- Six push-buttons in a row at the rear of a robot arm each release one axis's brake. Pressed by accident, one lets the arm sink. This part keeps knees, hands and cable plugs off them, while a fingertip still gets in.
- The buttons are rubber caps, 12 mm across and 3 mm high, on a flat steel plate 4 mm thick, which may be drilled and tapped. They stand 18 mm apart, so the outer two are 90 mm apart.
- Room on the plate, from the middle of the row: 85 mm to each side, 18 mm up and down. Screw heads lie beyond.
- It may be kicked, and gets cement dust, which must wipe out.
- 800 a year.

A separate flap or cage can be left open or bend onto a button. A thick bar with a well round each button has nothing to move.

The bar is 8 mm thick, so each 3 mm cap lies 5 mm deep. The wells are 14 mm across: 1 mm clear round the cap, and narrow enough to stop a knuckle or a plug. At a pitch of 18 mm that leaves 4 mm of metal between wells, and 5 mm above and below them with a width of 24 mm.

At 150 mm long, the bar has room for an M4 screw beyond each end of the row, 136 mm apart, and stays inside the free area. The corners are rounded by 5 mm.

In a closed well, cement dust would pack into the 1 mm gap round the cap, 3 mm deep, where no cloth reaches. So a groove in the bar's back, 10 mm wide and 4 mm deep, runs from each well down through the lower edge, and a small brush sweeps the dust out below. That leaves 4 mm of the bar's thickness in front of each groove.

The rest is one flat outline with round holes, so it is laser-cut from 6061 plate and the holes drilled. A 10 mm cutter then mills each groove in one pass.

The part in OpenSCAD (millimetres):

```openscad
// Button guard. The middle of the row of buttons lies 9 mm above the origin, at y = 9, and the bar's back at z = 8.

$fn = 96;
eps = 0.01;

CLEARANCE = 4.5;  // for an M4 screw

BUTTON_ROW = 9;
BRAKE_BUTTONS = [for (u = [-45:18:45]) [u, BUTTON_ROW]];
BUTTON_GUARD = [150, 24, 8];
BUTTON_WELL = 14;  // each button lies 5 deep in a well that only a fingertip enters
BUTTON_GUARD_SCREWS = [for (u = [-68, 68]) [u, BUTTON_ROW]];
DUST_GROOVE = [10, 4];  // width and depth; in the back, from each well down through the lower edge

length = BUTTON_GUARD[0];
width = BUTTON_GUARD[1];
thick = BUTTON_GUARD[2];
corner_radius = 5;

module outline() {
    translate([0, BUTTON_ROW])
        offset(r = corner_radius)
            square([length - 2 * corner_radius, width - 2 * corner_radius], center = true);
}

module holes(spots, diameter) {
    for (spot = spots)
        translate([spot[0], spot[1], -eps])
            cylinder(d = diameter, h = thick + 2 * eps);
}

module guard() {
    difference() {
        linear_extrude(thick) outline();
        holes(BRAKE_BUTTONS, BUTTON_WELL);
        holes(BUTTON_GUARD_SCREWS, CLEARANCE);
        for (spot = BRAKE_BUTTONS)
            translate([spot[0] - DUST_GROOVE[0] / 2, spot[1] - width, thick - DUST_GROOVE[1]])
                cube([DUST_GROOVE[0], width, 2 * DUST_GROOVE[1]]);
    }
}

guard();
```
